- Guides the cord that moves a receiver's tuning pointer. Two per set, so 40,000 a year.
- It turns on a steel pin, 5 mm across and 6 mm long, between a 7.1 mm post and a 9 mm screw head.
- The cord is 0.6 mm thick and runs in the plane halfway along the pin. Its middle must leave 5.3 mm above the pin's axis.
- At one pulley the cord comes from a shaft 20.8 mm away, and walks 5.2 mm along that shaft as the user tunes.
- Cord tension is about 4 N, so the pin carries 8 N at most.
- The cabinet's top is 9 mm above the axis.
- Light grease, indoor use.

Acetal slides easily on a steel pin and moulds cheaply in these numbers, so the pulley needs no separate bearing. Pressure in the bore is only 8 / (5 × 5.7) = 0.3 MPa.

The groove is 10 mm across at its floor, which puts the middle of a 0.6 mm cord at the 5.3 mm asked for. Because the cord walks along the shaft, it arrives at a changing angle. I therefore make the groove 3 mm wide, so the cord has 2.4 mm to wander, and raise the cheeks 1.5 mm above the floor, two and a half times the cord's thickness. Over the cheeks it measures 13 mm and stays 2.5 mm below the cabinet.

Each cheek is 1.35 mm thick. The total of 5.7 mm leaves 0.3 mm of end play on the pin, and the 5.25 mm bore lets it turn freely.

CAD program (OpenSCAD, mm):

```openscad
// Pulley.

$fn = 96;

PULLEY_D = 10;
GROOVE_W = 3;
CHEEK = 1.35;
CHEEK_H = 1.5;
WHEEL_W = GROOVE_W + 2 * CHEEK;
BORE_D = 2 * 2.625;

eps = 0.01;

module sheave(d) {
    cylinder(h = WHEEL_W, d = d);
    for (z = [0, CHEEK + GROOVE_W])
        translate([0, 0, z])
            cylinder(h = CHEEK, r = d / 2 + CHEEK_H);
}

difference() {
    sheave(PULLEY_D);
    translate([0, 0, -eps])
        cylinder(h = WHEEL_W + 2 * eps, d = BORE_D);
}
```
